Each motor of a small toy quadcopter hangs in a tubular pod that doubles as a leg. This piece closes the pod and stands on the floor. Heights are from the floor, on the pod's axis.

- Motor can: 8.0 mm in diameter, rim at 4 mm. Two leads, 0.7 mm thick, leave its underside and must turn up into a slit in the pod, about 1.9 mm wide, at 0°.
- Pod: lower end at 6 mm, bore 9.9 mm, outside 11.8 mm.
- Two keys in the bore, at 120° and 240°, are about 1.1 mm wide. They start 4.4 mm from the axis and end 7 mm above the floor.
- It holds the motor up while a propeller is pressed on from above.
- A table fall puts about 35 N on it.
- It stays on in flight, yet comes off to change a motor.
- 400,000 a year; tools open in one line.

A soft foot takes the edge off a landing and also holds itself in place, so this one is injection moulded in TPE.

Three fingers rise 3.8 mm into the pod. They are 1.11 mm thick and go into a gap of 0.95 mm between can and bore, so friction holds them and a firm pull frees them.

The slots between the fingers are 1.7 mm wide at the bottom and open upward. One passes the leads and the other two take the keys, so the foot can't be turned to pinch a wire.

A ledge 0.3 mm wide, 4 mm above the floor, carries the can's rim and backs the motor up. Below it the foot is hollow down to a 1 mm sole, which gives the leads 3 mm of height to turn in. The widest line is the shoulder at 6 mm, and the tool parts there.

The part in build123d (millimetres):

```python
"""Foot."""

from functools import cache
from build123d import *

SEAM = 25  # above the floor
DRAFT = 1.5
SPOKES = 3
POD_BOTTOM = -19
POD_BORE_R = 4.95
MOTOR_D, MOTOR_L, MOTOR_FACE = 8, 20, -1
FOOT_R, SOLE_R, FOOT_SPIGOT, FOOT_SLOT_W, FOOT_GRIP = 5.25, 4.1, 3.8, 1.7, 0.2
FOOT_TIGHT = 0.06  # on each side in the pod's bore, which the motor has sprung open


def block(x0, x1, y0, y1, root, tip, draft=DRAFT):
    """A rectangle at height root, drawn to height tip with draft."""
    with BuildPart() as part:
        with BuildSketch(Plane(((x0 + x1) / 2, (y0 + y1) / 2, root), x_dir=(1, 0, 0), z_dir=(0, 0, tip - root))):
            Rectangle(abs(x1 - x0), abs(y1 - y0))
        extrude(amount=abs(tip - root), taper=draft)
    return part.part


def turned(profile):
    """A solid of revolution about z, through (radius, height)."""
    with BuildPart() as part:
        with BuildSketch(Plane.XZ):
            Polygon(*profile, align=None)
        revolve(axis=Axis.Z)
    return part.part


FOOT_H, FOOT_LEDGE = SEAM + POD_BOTTOM, SEAM + MOTOR_FACE - MOTOR_L


@cache
def foot_skin():
    """A cap that is pushed between the motor's can and the pod."""
    top, spigot = FOOT_H + FOOT_SPIGOT, POD_BORE_R + FOOT_TIGHT
    with BuildPart() as part:
        with BuildSketch(Plane.XZ) as profile:
            Polygon((0, 0), (SOLE_R, 0), (FOOT_R - 0.1, FOOT_LEDGE - 0.4), (FOOT_R, FOOT_H), (spigot, FOOT_H), (spigot - 0.03, top - 0.5), (spigot - 0.2, top), (0, top), align=None)
            fillet(profile.vertices().group_by(Axis.Y)[0].sort_by(Axis.X)[-1], 1.4)
        revolve(axis=Axis.Z)
    return part.part


@cache
def foot_room():
    """The can's seat, a ledge that backs the motor up, and three slots: one passes the leads, two take the pod's keys."""
    top, can = FOOT_H + FOOT_SPIGOT + 1, (MOTOR_D - FOOT_GRIP) / 2
    with BuildPart() as part:
        add(turned([(0, 1), (SOLE_R - 1.1, 1), (can - 0.35, FOOT_LEDGE - 1.2), (can - 0.3, FOOT_LEDGE), (can, FOOT_LEDGE), (can, top - 1.4), (can + 0.3, top), (0, top)]))
        with PolarLocations(0, SPOKES):
            add(block(1, FOOT_R + 1, -FOOT_SLOT_W / 2, FOOT_SLOT_W / 2, 1.5, top, -DRAFT))
    return part.part


@cache
def make_foot():
    with BuildPart() as part:
        add(foot_skin())
        add(foot_room(), mode=Mode.SUBTRACT)
    return part.part


result = make_foot()
```
